- Start button of a floor robot: it passes a finger's push down to a switch deep in the body, and must glow from a lamp on the board below.
- Datum: top face of the housing, on the button's axis, z up.
- Housing: a 12.8 mm hole through a deck 2.5 mm thick. The housing is lowered over the button at the end of assembly.
- Switch: plunger 3.5 mm in diameter, top at z = -22.4, travel 0.25 mm, force 1.6 N.
- The button should lie flush, and must not fall out when the robot is turned over.
- Indoor use, dusty fingers.
- Quantity: 50,000 a year.

The switch lies 22 mm below the finger, so the button is a cap on a long stem. Translucent ABS lets the lamp shine through and moulds in a plain two-part tool, parted under the flange.

The cap is 12 mm in diameter, which leaves 0.4 mm all round in the hole. The stem ends in a socket of 3.46 mm, 2.2 mm deep, that grips the 3.5 mm plunger and keeps the button upright while the housing comes down. A bore runs up the stem, so its wall stays near 2 mm, which limits sink marks in the top face.

A 15 mm flange is wider than the hole and holds the button in. It sits 0.6 mm under the deck, so it never carries the cap in use. The travel is the switch's own 0.25 mm.

The part in FreeCAD (millimetres):

```python
"""Button. Translucent, and lit by the lamp under it. Here z counts up from the floor; the brief's datum, the housing's top face, is at z = HEIGHT."""

import FreeCAD as App
import Part
from FreeCAD import Vector

WALL = 2.5
HEIGHT = 73
DECK_Z = HEIGHT - WALL
BUTTON_D = 12
SWITCH_H = 7
BOARD_T = 1.6
BOARD_Z = 42


def turned(profile):
    """A profile in (radius, z), revolved about the upright axis."""
    points = [Vector(r, 0, z) for r, z in profile]
    outline = Part.makePolygon(points + points[:1])
    return Part.Face(outline).revolve(Vector(0, 0, 0), Vector(0, 0, 1), 360)


tip = BOARD_Z + BOARD_T + SWITCH_H
radius = BUTTON_D / 2
button = turned([
    (0, HEIGHT - 2), (0.9, HEIGHT - 2), (1.2, tip), (1.73, tip),
    (1.73, tip - 2.2), (2.85, tip - 2.2), (3.1, HEIGHT - 2), (radius - 1.7, HEIGHT - 2),
    (radius - 1.6, DECK_Z - 2),
    (radius + 1.5, DECK_Z - 2), (radius + 1.5, DECK_Z - 0.6), (radius, DECK_Z - 0.6),
    (radius - 0.1, HEIGHT - 0.4), (radius - 0.5, HEIGHT), (0, HEIGHT),
])

result = button
Part.show(result)
```
